A servo's second reduction gear has to straddle a fixed obstacle. It turns on a 1.5 mm steel pin that stands on a boss, 3.4 mm across; call the boss's top Z 0. Below Z -2.7 the boss widens to a 6.4 mm hood, which must stay covered but untouched.

It is driven at 9 mm centres by a 9-tooth pinion: module 0.35, 25 degrees, shift 0.5, tip 4.12, Z -4.7 to -1.95, ratio 43:9. A 15.6 mm wheel lies below Z -4.7 there.

On that same axis it drives a wheel of 28 teeth: module 0.5, 25 degrees, shift -0.32, tip 14.8, Z 3.6 to 6.6, ratio 28:8. Between the two, from Z -1.9, turns a pinion 8.5 mm across.

A fixed boss limits it at Z 6.7. Torque is up to 0.10 N m at 340 rpm, with grease. Volume: 200,000 a year.

The 8-tooth pinion decides the material: 0.10 N m at 2 mm radius is 50 N on a 3 mm face, and I estimate 70 MPa at the root. Glass-filled nylon bears that; acetal would not. The round roots leave 0.72 mm of wall to the bore.

To get past the hood, the gear has a hollow drum between its wheel and its pinion. The cavity is 7 mm across, 0.3 mm clear of the hood all round. With 0.9 mm walls the drum is 8.8 mm outside, which passes the neighbouring 8.5 mm pinion with 0.35 mm to spare. The drum's ceiling runs on the boss, so the bore, past its 0.3 mm lead-in, bears on the pin for 6.2 mm above it. A 5.6 mm neck joins drum and pinion and ends about 0.5 mm below the driven wheel.

The wheel's 43 teeth are 1.8 mm wide. All the teeth and the bore form in one mould half, and the gate lies in a well under the wheel.

The model, in CadQuery:

```python
"""Second gear. Its hollow drum turns over the fixed hood.

Z is 0 at the wheel's underside, 4.2 below the boss's top when the gear floats 0.1 above the boss."""

import math
import cadquery as cq


class Gear:
    def __init__(self, teeth, shift, tip, form):
        self.teeth, self.shift, self.tip, self.form = teeth, shift, tip, form


class Stage:
    def __init__(self, module, pressure_angle, centres, face, pinion, wheel):
        self.module, self.pressure_angle, self.centres = module, pressure_angle, centres
        self.face, self.pinion, self.wheel = face, pinion, wheel


WALL = 1.1
DECK = 1.4
ROOT = 0.4
LEAD_IN = 0.3
NEAR_CENTRES, OUTPUT_CENTRES = 9, 11.5
STAGE_1 = Stage(0.3, 20, NEAR_CENTRES, 0.8, Gear(9, 0.4, 3.54, 2.5), Gear(51, -0.7, 15.62, 14.64))
STAGE_2 = Stage(0.35, 25, NEAR_CENTRES, 1.8, Gear(9, 0.5, 4.12, 2.83), Gear(43, -0.96, 15.28, 14.05))
STAGE_3 = Stage(0.5, 25, NEAR_CENTRES, 3, Gear(8, 0.15, 5.15, 3.48), Gear(28, -0.32, 14.8, 13.05))
STAGE_4 = Stage(0.65, 25, OUTPUT_CENTRES, 5, Gear(11, -0.1, 8.5, 6.45), Gear(24, 0.13, 16.9, 14.6))
BOARD_THICK = 0.8
BOARD_Z = WALL + 1
BOARD_TOP = BOARD_Z + BOARD_THICK
MOTOR_LENGTH = 17
MOTOR_FACE = BOARD_TOP + MOTOR_LENGTH
DECK_UNDER = MOTOR_FACE + 0.2
DECK_TOP = DECK_UNDER + DECK
FLOAT, GEAR_GAP = 0.1, 0.5
GEAR_BORE = 1.55
FIRST_Z = DECK_TOP + 0.6
SECOND_Z = FIRST_Z + STAGE_1.face + GEAR_GAP
THIRD_Z = SECOND_Z + STAGE_2.face + GEAR_GAP
THIRD_WHEEL_Z = THIRD_Z + STAGE_4.face + GEAR_GAP
STACK_TOP = THIRD_WHEEL_Z + STAGE_3.face
SECOND_GATE = 5.6
GATE_WELL = 1.2
WELL_DEPTH = 0.3
HOOD_TOP = 27.6
DRUM_D, DRUM_WALL, DRUM_NECK = 8.8, 0.9, 5.6


def circles(part, z, diameter):
    """The round edges at height z that have about this diameter."""
    return part.edges("%CIRCLE").filter(
        lambda edge: abs(edge.Center().z - z) < 1e-4 and abs(2 * edge.radius() - diameter) < 0.4
    )


def turn(points, x=0.0, y=0.0):
    """A half section of (radius, z) points, revolved round its upright axis at x, y."""
    return cq.Workplane("XZ", origin=(x, y, 0)).polyline(points).close().revolve(360, (0, 0), (0, 1))


def socket(diameter, mouth, end, lead_in=LEAD_IN):
    """The half section of a hole with a lead-in at its mouth."""
    way, r = math.copysign(lead_in, end - mouth), diameter / 2
    return [(0, mouth), (r + lead_in, mouth), (r, mouth + way), (r, end), (0, end)]


def polar(radius, angle):
    return radius * math.cos(angle), radius * math.sin(angle)


def gear_plan(stage, gear, z):
    """Involute teeth with fully round roots. A pinion has a tooth on +X, a wheel a gap."""
    module, teeth, tip, form = stage.module, gear.teeth, gear.tip / 2, gear.form / 2
    alpha, step = math.radians(stage.pressure_angle), math.tau / teeth
    pitch = module * teeth / 2
    base = pitch * math.cos(alpha)
    foot = max(base, form)
    thick = module * (math.pi / 2 + 2 * gear.shift * math.tan(alpha))
    middle = step / 2 if gear is stage.wheel else 0

    def roll(radius):
        return math.acos(base / max(radius, base))

    def angle(radius, side):
        return middle + side * (thick / (2 * pitch) + math.tan(alpha) - alpha - math.tan(roll(radius)) + roll(radius))

    radii = [foot + (tip - foot) * (k / 4) ** 1.5 for k in range(5)]

    # The root arc leaves the flank tangentially; this is the radius at its deepest point.
    half_gap = (step + angle(form, -1) - angle(form, 1)) / 2
    sag = form * math.sin(half_gap) * math.tan((math.pi / 2 - roll(form) - half_gap) / 2)
    root = form * math.cos(half_gap) - sag

    plan = cq.Workplane("XY", origin=(0, 0, z)).moveTo(*polar(form, angle(form, -1)))
    for k in range(teeth):
        start = k * step
        up = [polar(r, start + angle(r, -1)) for r in radii]
        down = [polar(r, start + angle(r, 1)) for r in reversed(radii)]
        if form < base:
            plan = plan.lineTo(*up[0])
        plan = (
            plan.threePointArc(up[1], up[2])
            .threePointArc(up[3], up[4])
            .lineTo(*down[0])
            .threePointArc(down[1], down[2])
            .threePointArc(down[3], down[4])
        )
        if form < base:
            plan = plan.lineTo(*polar(form, start + angle(form, 1)))
        plan = plan.threePointArc(
            polar(root, start + angle(form, 1) + half_gap),
            polar(form, start + angle(form, -1) + step),
        )
    return plan.close()


def gate_well(x, z, way=1):
    """The dimple that keeps a torn pin gate below the face at height z. It is sunk along way."""
    r, floor = GATE_WELL / 2, z + way * WELL_DEPTH
    return turn([(0, z), (r + WELL_DEPTH, z), (r, floor), (0, floor)], x)


seat, height = HOOD_TOP + FLOAT - SECOND_Z, STACK_TOP - SECOND_Z
drum_top, neck_top = seat + DRUM_WALL, THIRD_WHEEL_Z - GEAR_GAP - SECOND_Z

drum = (
    cq.Workplane("XY", origin=(0, 0, STAGE_2.face))
    .circle(DRUM_D / 2)
    .extrude(drum_top - STAGE_2.face, taper=1)
    .faces(">Z")
    .edges()
    .fillet(DRUM_WALL)
)
neck = (
    cq.Workplane("XY", origin=(0, 0, drum_top))
    .circle(DRUM_NECK / 2)
    .extrude(neck_top - drum_top, taper=1)
)
hollow = (
    cq.Workplane("XY")
    .circle(DRUM_D / 2 - DRUM_WALL)
    .extrude(seat, taper=1)
    .faces(">Z")
    .edges()
    .fillet(ROOT)
)

gear = gear_plan(STAGE_2, STAGE_2.wheel, 0).extrude(STAGE_2.face).union(drum)
gear = circles(gear, STAGE_2.face, DRUM_D).fillet(0.2)
gear = gear.union(neck)
gear = circles(gear, drum_top, DRUM_NECK).fillet(ROOT)
gear = gear.union(gear_plan(STAGE_3, STAGE_3.pinion, neck_top).extrude(height - neck_top))
gear = gear.cut(hollow)
gear = gear.cut(gate_well(SECOND_GATE, 0))
gear = gear.cut(turn(socket(GEAR_BORE, seat, height)))

result = gear
```
